- Job: carries the overhung shaft of a track sprocket on a slope mower.
- Datum: outer face of a 10 mm steel plate with an 80 mm bore. Distances run outboard.
- A reducer's spigot fills the inner 2.75 mm of that bore. Four M8 cap screws on a 95 mm circle pass through housing and plate into the reducer.
- Two taper roller bearings, 30 × 55 × 17 mm, have their outer end faces at 1.5 and 132 mm. Their cups need shoulders facing away from each other.
- A shaft seal, 40 × 55 × 7 mm, sits from 136 to 143 mm.
- The sprocket's hub begins at 148 mm.
- Load: 4,500 N radially at 180 mm, twice the track's pull at peak torque, to cover its tension and jolts.
- Mud and water outside, grease inside.
- 400 a year, two per mower; rough castings are bought in.

A long hollow body with a flange suits sand casting round a core. Grey iron is enough: at the inner bearing's shoulder the pull gives 4,500 × 161.5 = 727 N m on 32,500 mm³, or 22 MPa.

The shoulders lie one bearing width inside the given faces, at 18.5 and 115 mm. The cups then face apart, which spreads their lines of support and steadies the overhung sprocket. The seal has the bearings' outside diameter, so one 54.98 mm bore from 115 mm to the end takes both. Between the seats the core leaves 47 mm.

The body ends at 145 mm, 3 short of the sprocket. It tapers from 77 to 70 mm across, which serves as draft. The flange is 115 mm across and 12 thick. Its pilot is 79.95 mm in diameter and 6 long, so it stops 1.25 short of the reducer's spigot. Pilot, flange and seats are turned.

CAD program (CadQuery, mm):

```python
"""Axle housing. Its flange seats on z = 0; the pilot enters the drive plate."""

import math
import cadquery as cq

CLEAR = {3: 3.4, 4: 4.5, 5: 5.5, 6: 6.6, 8: 9, 10: 11, 12: 13, 16: 17}  # clearance holes


def polar(r, degrees):
    return r * math.cos(math.radians(degrees)), r * math.sin(math.radians(degrees))


IRON_GRIP = 0.02
PLATE = 10  # thickness of the drive plate, on which the flange seats
OUTRIGGER_IN = 390
DRIVE_Y = OUTRIGGER_IN - PLATE  # inner face of the drive plate
REDUCER_W = 106
SPIGOT_D = 80
REDUCER_PCD = 95
REDUCER_Y = DRIVE_Y - REDUCER_W / 2
HOLLOW_L = 112
REDUCER_HOLES = [polar(REDUCER_PCD / 2, 45 + 90 * k) for k in range(4)]
HOUSING_L, HOUSING_D, HOUSING_FLANGE_D, HOUSING_FLANGE_T, HOUSING_PILOT, HOUSING_BORE = 145, 72, 115, 12, 6, 47
TAPER_OD = 55
TAPER_T = 17
SHAFT_Y = REDUCER_Y + HOLLOW_L / 2 + 2  # the shaft's step stands clear of the reducer's hollow output, in which the shaft is free to slide
COLLAR_Y = 522
CIRCLIP_T = 1.5
GROOVE_Z = 3
SHIM_T, SHIM_Y = 2, SHAFT_Y + GROOVE_Z + CIRCLIP_T  # a pack of rings behind the circlip, chosen to leave the taper bearings 0.05 of end float
CUP_YS = (SHIM_Y + SHIM_T + TAPER_T, COLLAR_Y - TAPER_T)  # the housing's two shoulders

inner_seat, outer_seat = (y - OUTRIGGER_IN for y in CUP_YS)
root, pilot, seat = (HOUSING_D / 2 + 2.5, HOUSING_FLANGE_T), SPIGOT_D - 0.05, TAPER_OD - IRON_GRIP

# turned outside, with a fillet where the barrel meets the flange
housing = (
    cq.Workplane("XZ")
    .polyline([
        (0, -HOUSING_PILOT), (pilot / 2, -HOUSING_PILOT), (pilot / 2, 0), (HOUSING_FLANGE_D / 2, 0), (HOUSING_FLANGE_D / 2, HOUSING_FLANGE_T), root,
        (HOUSING_D / 2 - 1, HOUSING_L), (0, HOUSING_L),
    ])
    .close()
    .revolve(360, (0, 0, 0), (0, 1, 0))
    .edges(cq.selectors.RadiusNthSelector(1))
    .fillet(2)
)

# bore and bearing seats
housing = (
    housing
    .faces(">Z").workplane().hole(HOUSING_BORE)
    .faces("<Z").workplane().hole(seat, inner_seat + HOUSING_PILOT)
    .faces(">Z").workplane().hole(seat, HOUSING_L - outer_seat)
)

# lead-ins of both seats and of the pilot
housing = housing.faces("<Z").edges().chamfer(1)
housing = housing.faces(">Z").edges(cq.selectors.RadiusNthSelector(0)).chamfer(1)

# flange holes
bolt_holes = cq.Workplane("XY").pushPoints(REDUCER_HOLES).circle(CLEAR[8] / 2).extrude(HOUSING_FLANGE_T)

result = housing.cut(bolt_holes)
```
